Design the stiff base of a treatment chair's seat cushion. The finished cushion is 558 mm long and 600 mm wide at its underside, with 50 mm corners; its sides lean in by 2°, and its 1 mm coated cloth is drawn round the board and stapled 20 mm in underneath. Foam is glued on top.

The board lies on a steel frame. Two side rails leave 470 mm clear between them, and two cross tubes leave 365 mm. Four M6 screws come up from the frame, 262 mm each side of the middle, at 110 and 470 mm from the cushion's rear edge; they must be removable from below with the cushion finished. A client of 200 kg may sit on it. 1,000 a year.

Cloth has to be stapled and foam glued, and both go well with plywood, which the router cuts and drills in one setting.

For thickness I take the worst simple case: 1,960 N spread over 300 x 300 mm, carried only across the 365 mm between the cross tubes. That is 1,960/4 x (365 - 150) = 105 Nm on a 300 mm wide strip. At 12 mm its section modulus is 7,200 mm³, so the stress is about 15 MPa, which good plywood bears; the side rails help as well.

The outline is 2.5 mm inside the cushion's all round, 553 x 595 mm with 47.5 mm corners. The cloth takes 1 mm of this and the leaning side up to 0.5 mm, which leaves about 1 mm so that the cover can be drawn on without straining.

The screws need threads that stay put under the foam, so four 8 mm holes take tee nuts pressed in from above. They are at least 35 mm from the board's edge, clear of the staples.

The part in FreeCAD (millimetres):

```python
"""Seat board. x runs forward from a point 92 mm in front of the cushion's rear edge; z = 0 is the board's underside."""

import FreeCAD as App
import Part
from FreeCAD import Vector

PLY = 12
TEE_BARREL = 8
SEAT_SCREWS = [(x, s * 262) for s in (-1, 1) for x in (18, 378)]
SEAT_PAD = (-92, 466, 300, 50)
BOARD_INSET = 2.5

x0, x1, half, corner = SEAT_PAD

board = Part.makeBox(
    x1 - x0 - 2 * BOARD_INSET,
    2 * (half - BOARD_INSET),
    PLY,
    Vector(x0 + BOARD_INSET, -half + BOARD_INSET, 0),
)
upright = [
    e for e in board.Edges
    if abs(e.Vertexes[0].Z - e.Vertexes[1].Z) > PLY / 2
]
board = board.makeFillet(corner - BOARD_INSET, upright)

holes = [
    Part.makeCylinder(TEE_BARREL / 2, PLY, Vector(x, y, 0))
    for x, y in SEAT_SCREWS
]
result = board.cut(holes)

Part.show(result)
```
